- Carries three bars across a reel's rim, so that a slack umbilical can't climb off.
- Datum: the reel's level shaft.
- Reel: 580 mm across; its nearer flange turns 13 mm in front of the part. An M12 bolt head on that flange, 7.5 mm high and 123 mm from the shaft's axis, turns with it.
- Bars: round, 19 mm, parallel to the shaft, at 303 mm radius. One is straight above the shaft; the others are 45° above and 45° below level, on the side away from where the umbilical leaves. They are welded in.
- Behind the part: the flat front of the reel's support, 290 mm wide, with four M12 bolts on a 160 mm circle at 45°. The part shares these bolts.
- The reel's hub, 92 mm across, turns in the middle of the part.
- Load: only the push of a slack umbilical.
- Sea water.
- Two are made each year.

The bars must sit close to the rim, or the umbilical slips between. At 303 mm radius a 19 mm bar clears the 290 mm rim by 3.5 mm, so all three need to be placed from the shaft itself. One plate on the shared bolts does that; separate brackets would each need setting.

The plate is a 190 mm disc, which leaves 8 mm outside the bolt holes, with three arms 40 mm wide. Its 110 mm centre hole clears the turning hub by 9 mm. Four 13.5 mm holes take the shared bolts, so it needs no fixings of its own; their play of 0.75 mm to each side is well under the gap at the rim. Each arm ends in a 19.35 mm hole, with 10 mm of metal around the bar for the weld. There is no arm on the side where the umbilical leaves.

A slack umbilical pushes lightly, so 6.35 mm of 316 is ample, and the plate stays flat enough to keep the 13 mm to the turning flange, and the 5.4 mm that the bolt head on it leaves as it passes the arms. It is laser-cut in one piece and passivated after the bars are welded in.

CAD program (build123d, mm):

```python
"""Keeper plate. The origin is on the shaft's axis, in the face toward the reel; -Y points up, and +X away from where the umbilical leaves."""

import math
from build123d import *

T6 = 6.35
CLEAR = {3: 3.4, 5: 5.5, 6: 6.6, 8: 9, 10: 11, 12: 13.5, 16: 17.5, 22: 24, 32: 34}
KEEPER_D = 19.05
KEEPER_R = 303
KEEPER_ARM = 40
KEEPER_TURNS = (-90, -45, 45)
HOUSING_D = 190
HOUSING_SPIGOT = 110
HOUSING_PCD = 160


def polar(radius, angle):
    return radius * math.cos(math.radians(angle)), radius * math.sin(math.radians(angle))


def ring(diameter, count, start=0):
    return [polar(diameter / 2, start + 360 * k / count) for k in range(count)]


def punched(points, diameter):
    with Locations(*points):
        Circle(diameter / 2, mode=Mode.SUBTRACT)


KEEPERS = [polar(KEEPER_R, turn) for turn in KEEPER_TURNS]

with BuildPart() as part:
    with BuildSketch():
        Circle(HOUSING_D / 2)
        for point in KEEPERS:
            SlotCenterPoint(Vector(point) / 2, point, KEEPER_ARM)
        punched([(0, 0)], HOUSING_SPIGOT)
        punched(ring(HOUSING_PCD, 4, 45), CLEAR[12])
        punched(KEEPERS, KEEPER_D + 0.3)
    extrude(amount=T6)

result = part.part
```
